A workbench leg, 50 mm wide and 25 mm thick, swings on an 8 mm bolt beside the frame's long rail. The piece wanted here fills the 20 mm between leg and rail, less 0.5 mm of play, and also stops the opening leg. From the bolt's axis, the end rail's flat face is 22.5 mm outward and the board 28 mm up. That is at the left legs; at the right legs the bolt sits 30 mm lower, so the board is 58 mm up and the rail's face ends 15 mm below the axis, in an edge rounded to 0.5 mm. The rail is a hollow aluminium section with 1.6 mm walls, and a spigot of the frame's corner piece backs its face here from inside. The leg's rounded head sweeps a radius of 18.1 mm as it turns from horizontal to its working angle, 4 degrees outward of vertical; the stop must act at 5 degrees, after which a brace takes over. Until then a careless push of 50 N at a foot 0.95 m from the axis is shared by two of these pieces. The same piece should serve left-hand and right-hand legs, 20,000 a year.

Spacer and stop become one moulding in PA6-GF30. A tube 15 mm across and 19.5 mm long sits on the bolt and sets the gap to the rail. From its 3 mm base plate a cradle reaches 19 mm along the leg's outward face.

The cradle is hollowed to a radius of 18.5 mm, which clears the turning head by 0.4 mm. What remains above and below are two horns, with faces that lean 5 degrees to meet the leg flat, 12.5 to 15 mm from the axis. The push gives 50 × 0.95 / 2 = 24 Nm, or about 1,700 N on a horn and roughly 45 MPa.

Behind each horn a foot bears on the end rail, so the force goes straight through in compression and the piece cannot turn. Being symmetrical, it fits either hand. The bore opens from 8.2 to 8.5 mm as draft.

The right legs set the cradle's half-height (CRADLE_HALF) of 15 mm. There the lower foot, which takes the push, lies 12 to 15 mm below the axis and ends level with the rail's edge. Its whole 1.4 mm flat bears on the rail, and 1,700 N on 1.4 × 19 mm is about 65 MPa, against the 110 MPa or so that moist PA6-GF30 stands. With a half-height of 16 mm the foot would hang 1 mm past the edge, and only 0.7 mm of flat would bear, at about 130 MPa.

The part in CadQuery (millimetres):

```python
"""Leg spacer. Sits on the pivot bolt with its back on the end rail.

The bolt's axis, level in use, stands upright here as z: the long rail is at the top, the leg below z = 0, and x points outward to the end rail.
"""

from math import cos, radians, tan
import cadquery as cq

LENGTH = 1000
WIDTH = 750
DRAFT, RIB_DRAFT = 1, 0.5
RAIL_W = 40
RAIL_X, RAIL_Y = LENGTH / 2 - RAIL_W, WIDTH / 2 - RAIL_W  # inner faces of the frame
PIVOT_X = 437.5
PIVOT_PLAY = 0.5
RAIL_PIVOT_HOLE = 8.2
LEG_Y = 290
SPLAY = 4
OVERSWING = 1  # the opened leg stops so far past its splay; the brace's notch draws it back and takes the load
OUTER = (25, 50)
CRADLE_R, CRADLE_HALF, CRADLE_L, SPACER_D, SPACER_T = 18.5, 15, 19, 15, 3  # the leg's head turns in the spacer's cradle, which the corner's spigot backs; any higher, its foot would overhang the rail at the right legs


def outline(corners):
    """Returns a sketch from corners (x, y) or (x, y, radius)."""
    points = [c[:2] for c in corners]
    sketch = cq.Sketch().polygon([*points, points[0]])
    for c in corners:
        if len(c) > 2:
            sketch = sketch.vertices(cq.selectors.NearestToPointSelector((c[0], c[1], 0))).fillet(c[2]).reset()
    return sketch


SPACER_L, SPACER_BACK = RAIL_Y - LEG_Y - OUTER[1] / 2 - PIVOT_PLAY, RAIL_X - PIVOT_X

a, t = radians(SPLAY + OVERSWING), SPACER_T
face, lean = OUTER[0] / 2 / cos(a), CRADLE_HALF * tan(a)
back = [(SPACER_BACK + 1, 0, CRADLE_R), (CRADLE_R - 1, CRADLE_HALF - t, 1), (SPACER_BACK, CRADLE_HALF - t, 0.8), (SPACER_BACK, CRADLE_HALF, 0.8)]
back = [(x, -y, r) for x, y, r in back[:0:-1]] + back

plate = (
    cq.Workplane("XY")
    .placeSketch(outline([*back, (face, CRADLE_HALF, 3), (-SPACER_D / 2 - 1, SPACER_D / 2 - 1, 6), (-SPACER_D / 2 - 1, 1 - SPACER_D / 2, 6), (face, -CRADLE_HALF, 3)]))
    .extrude(t, taper=DRAFT)
)

# the cradle hangs below the plate and narrows downwards
head = cq.Solid.makeCone(CRADLE_R, CRADLE_R + CRADLE_L * tan(radians(RIB_DRAFT)), CRADLE_L)
cradle = (
    cq.Workplane("XY")
    .placeSketch(outline([*back, (face + lean, CRADLE_HALF), (face, 0), (face + lean, -CRADLE_HALF)]))
    .extrude(CRADLE_L, taper=RIB_DRAFT)
    .cut(cq.Workplane(obj=head))
    .mirror("XY")
)

boss = cq.Workplane("XY").circle(SPACER_D / 2).extrude(SPACER_L, taper=DRAFT)

# the bolt hole is narrowest at the rail
hole = cq.Solid.makeCone(RAIL_PIVOT_HOLE / 2 + SPACER_L * tan(radians(RIB_DRAFT)), RAIL_PIVOT_HOLE / 2, SPACER_L)

result = plate.union(cradle).union(boss).cut(cq.Workplane(obj=hole))
```
